The open end of an underwater arm's hydraulic cylinder needs a removable closure that guides a 28 mm chromed rod, keeps oil at up to 110 bar in and sea water and grit out, and stops the piston at full stroke with 14.7 kN. Measured inward from the aluminium barrel's rim, there is an M56 × 2 thread to 14 mm, a relief to 18 mm and then a 50 mm bore, and the stop face must lie 40 mm deep. The rod side's oil passes through a 3 mm hole in the bore's wall, 36 mm deep, which must stay open. A fitting on the rod comes to 12 mm outside the rim; 36 closures are built a year.

I turn the gland from 6061-T6, the barrel's kind of metal, so the two don't corrode each other. The 49.95 mm outside that sits in the barrel, the gland's bore and its seal and guide grooves are cut in one chucking, which keeps the rod central.

From the oil outward come a U-cup groove, a 15 mm guide ring and a wiper. The guide ring carries the rod; the metal bore is 28.5 mm and stays 0.25 mm clear of the chrome. A 3 mm O-ring seals the outside in the 50 mm bore.

Ten millimetres of thread engage, so oil pressure of 14.8 kN gives 14,800 / (π × 56 × 10 / 2) = 17 MPa in shear. The nose, 34 mm outside, is the piston's stop and sees 54 MPa. It starts 32 mm deep and leaves 8 mm to the bore's wall, so the oil hole stays open.

The flange is 10 mm thick, which leaves 2 mm to the rod's fitting. Two 5.5 mm holes in it take a pin spanner.

CAD program (build123d, mm):

```python
"""Cylinder gland. The barrel's rim lies at z = 494, and z points out of the barrel."""

import math
from build123d import *

Z = Vector(0, 0, 1)
UP = (Align.CENTER, Align.CENTER, Align.MIN)
CUT = Mode.SUBTRACT
GROOVE = {2: (1.6, 2.8), 3: (2.5, 4)}  # O-ring cord: depth and width of its groove
slip = 0.05  # what a running or slip fit takes off the shaft
stroke = 140
bore_d = 50
ram_d = 28
barrel_top = 494
bore_floor = 282
piston_l = 32
gland_nose = bore_floor + piston_l + stroke
metal_gap = 0.25
guide_t = 1.5


def polar(r, angle):
    return r * math.cos(math.radians(angle)), r * math.sin(math.radians(angle))


def circle_of(pcd, count, start=0):
    return [polar(pcd / 2, start + 360 * k / count) for k in range(count)]


def level(points, z):
    return [(x, y, z) for x, y in points]


def at(origin, z=Z, x=None):
    return Location(Plane(Vector(origin), x_dir=x, z_dir=z))


def turn(section, mode=Mode.ADD):
    """Revolves a half section of (radius, z) about z."""
    with BuildSketch(Plane.XZ) as half:
        Polygon(*section, align=None)
    revolve(half.sketch, Axis.Z, mode=mode)


def drill(points, along, d, depth, pointed=False):
    with Locations(*[at(p, along) for p in points]):
        Cylinder(d / 2, depth, align=UP, mode=CUT)
        if pointed:
            with Locations((0, 0, depth)):
                Cone(d / 2, 0, 0.3 * d, align=UP, mode=CUT)


def groove(r, z, cord, inward=True):
    """Corners of an O-ring groove about z in a face of radius r, rising in z."""
    deep, wide = GROOVE[cord]
    root = round(r - deep if inward else r + deep, 1)
    return [(r, z - wide / 2), (root, z - wide / 2), (root, z + wide / 2), (r, z + wide / 2)]


gland_seal_z = barrel_top - 25
gland_thread = barrel_top - 16
gland_top = barrel_top + 10
gland_r = (bore_d - slip) / 2
gland_bore = ram_d / 2 + metal_gap
gland_grooves = {"Rod seal": (18, barrel_top - 29, 6.3), "Rod guide": (ram_d / 2 + guide_t, barrel_top - 19, 15), "Rod wiper": (18, barrel_top + 1, 5)}  # root radius, start, width


def grooves(r, rows):
    """Corners of square grooves in a face of radius r, rising in z."""
    return [p for root, z, wide in rows for p in ((r, z), (root, z), (root, z + wide), (r, z + wide))]


gland_section = [(gland_bore, gland_nose), (17, gland_nose), (17, gland_seal_z - 7), (gland_r - 1, gland_seal_z - 7), (gland_r, gland_seal_z - 6), *groove(gland_r, gland_seal_z, 3),
                 (gland_r, gland_thread), (26.5, gland_thread), (28, gland_thread + 1.5), (28, barrel_top - 4), (26.5, barrel_top - 4), (26.5, barrel_top), (32, barrel_top),
                 (32, gland_top - 1), (31, gland_top), (16, gland_top), (16, gland_top - 4), *grooves(gland_bore, gland_grooves.values())[-2::-1]]

with BuildPart() as gland:
    turn(gland_section)
    drill(level(circle_of(50, 2), gland_top), -Z, 5.5, 5, pointed=True)  # pin spanner

result = gland.part
```
